The lower shell of a robot's camera pod keeps splashes (IP54) and knocks off the lens and lamps; a thousand are made yearly. Its upper end fits over the lower 1 mm of a plate of 63.1 x 71.1 mm with 24.5 mm corners, and continues the outline of a hood, 66 x 74 mm with 26 mm corners, across a 1 mm sponge seam. On one long side the hood's rim is cut away over 42 mm for the pod's bracket, whose underside lies 3 mm above the plate's. Below the plate's underside hang a lamp board 55 mm across, at 65 mm, and a light window of 54 x 62 x 3 mm with 20 mm corners, whose back lies at 78.6 mm; four screws pull that window up against fixed posts, and a sponge cord behind it needs squeezing to 1 mm.

A thin, closed shape with a visible surface suits injection moulding. PC-ABS is tough enough for knocks and takes paint.

The sleeve has no screws of its own. The window presses it toward the plate through the sponge cord, so one set of screws closes the front and holds the shell. For this the front has an inward ledge 2.2 mm thick with an opening of 50 x 58 mm, which leaves 2 mm under the window's edge all round. The recess before the ledge is 4 mm deep: 3 for the window, 1 for the cord. The cord in the seam pushes back. Both cords are 1.5 mm thick and squeezed to 1 mm, except where the hood's rim is cut away. There the sleeve's rim lies 2 mm below the bracket, so 42 mm of the seam's cord is loose and splashes can pass it: as drawn, the sleeve misses IP54. Its rim must rise by 1 mm under the bracket, with sloping ends, and a splash test must show that the corners beside the bracket hold. The seam's cord is then squeezed all round and is the longer, 231 mm against 193, so the sleeve floats between the two, a few hundredths of a millimetre off the plate. A knock on the front brings it to bear on the plate.

Walls are 2.2 mm thick, and about 3.1 mm round the window's recess. At the top a rebate leaves a 1.2 mm rim that goes round the plate. The sides taper by 1.5° toward the front, and the window's recess opens the other way, so a plain two-part mould releases it without slides. The lamp board still has about 1.5 mm of room on each side. The last 5 mm step in by 0.5 mm as a bezel.

The part in FreeCAD (millimetres):

```python
"""Camera sleeve, its front down. The plate's underside lies at z = -98, the pod's middle at x = 84, y = 0."""

import math
import FreeCAD as App
import Part
from FreeCAD import Vector

BOARD_T = 1.6
FOAM_GAP = 1
POD_X, POD_SIZE, POD_CORNER = 84, (66, 74), 26
SHELF_Z = -95
POD_PLATE_T = 3
POD_RIM = 1.2
POD_SEAM_Z = SHELF_Z - POD_PLATE_T / 2
POD_EDGE = 3
POD_DRAFT = 1.5
POD_WALL = 2.2
BEZEL_H, BEZEL_STEP = 5, 0.5
POD_POST_H = (65, 12)
LIGHT_BOARD_Z = SHELF_Z - POD_PLATE_T - POD_POST_H[0] - BOARD_T
DIFFUSER_SIZE = (54, 62)
DIFFUSER_CORNER = 20
DIFFUSER_T = 3
DIFFUSER_Z = LIGHT_BOARD_Z - POD_POST_H[1]
POD_FACE_Z = DIFFUSER_Z - DIFFUSER_T


def rounded_rectangle(length, width, radius, z):
    """A level wire around the pod's middle."""
    x, y = length / 2 - radius, width / 2 - radius
    corners = [(x, y, 0), (-x, y, 90), (-x, -y, 180), (x, -y, 270)]
    arcs = [
        Part.makeCircle(radius, Vector(POD_X + cx, cy, z), Vector(0, 0, 1), angle, angle + 90)
        for cx, cy, angle in corners
    ]
    edges = []
    for i, arc in enumerate(arcs):
        following = arcs[(i + 1) % 4]
        start = arc.valueAt(arc.LastParameter)
        end = following.valueAt(following.FirstParameter)
        edges += [arc, Part.makeLine(start, end)]
    return Part.Wire(edges)


def tapered_block(length, width, radius, z, end_z, taper):
    """A rounded block that narrows from z to end_z by the taper in degrees."""
    inset = abs(end_z - z) * math.tan(math.radians(taper))
    first = rounded_rectangle(length, width, radius, z)
    last = rounded_rectangle(length - 2 * inset, width - 2 * inset, radius - inset, end_z)
    return Part.makeLoft([first, last], True, True)


def pod_outline(inset, z):
    return rounded_rectangle(POD_SIZE[0] - 2 * inset, POD_SIZE[1] - 2 * inset, POD_CORNER - inset, z)


def pod_body(end_z, edge, inset=0):
    """The camera pod from the seal in its seam to one end."""
    way = math.copysign(1, end_z - POD_SEAM_Z)
    start_z = POD_SEAM_Z + way * FOAM_GAP / 2
    face_z = end_z - way * inset
    slope = math.tan(math.radians(POD_DRAFT))
    body = Part.makeLoft(
        [
            pod_outline(inset + abs(start_z - POD_SEAM_Z) * slope, start_z),
            pod_outline(inset + abs(face_z - POD_SEAM_Z) * slope, face_z),
        ],
        True,
        True,
    )
    end_edges = [e for e in body.Edges if abs(e.CenterOfMass.z - face_z) < 1e-3]
    return body.makeFillet(edge - inset, end_edges)


def pod_rebate(way, spare=0):
    """Where hood (1) or sleeve (-1) goes over the edge of the pod plate."""
    outline = Part.Face(pod_outline(POD_RIM, POD_SEAM_Z + way * FOAM_GAP / 2))
    return outline.extrude(Vector(0, 0, way * ((POD_PLATE_T - FOAM_GAP) / 2 + spare)))


def sleeve_recess():
    """The seat of the diffuser, and the opening behind it."""
    seat_z = DIFFUSER_Z + FOAM_GAP
    seat = tapered_block(
        DIFFUSER_SIZE[0] + 0.5, DIFFUSER_SIZE[1] + 0.5, DIFFUSER_CORNER + 0.25,
        seat_z, seat_z - (DIFFUSER_T + FOAM_GAP + 1), -1,
    )
    opening = tapered_block(
        DIFFUSER_SIZE[0] - 4, DIFFUSER_SIZE[1] - 4, DIFFUSER_CORNER - 2,
        seat_z, seat_z + POD_WALL, 1,
    )
    return seat.fuse(opening).removeSplitter()


def sleeve_outside():
    """Its front steps in to a bezel."""
    body = pod_body(POD_FACE_Z + BEZEL_H, BEZEL_STEP / 2)
    bezel = pod_body(POD_FACE_Z - BEZEL_STEP, POD_EDGE, BEZEL_STEP)
    return body.fuse(bezel).removeSplitter()


def sleeve_room():
    return pod_body(DIFFUSER_Z + FOAM_GAP, POD_EDGE, POD_WALL).fuse(pod_rebate(-1)).removeSplitter()


sleeve = sleeve_outside().cut(sleeve_room()).cut(sleeve_recess())

result = sleeve.removeSplitter()
Part.show(result)
```
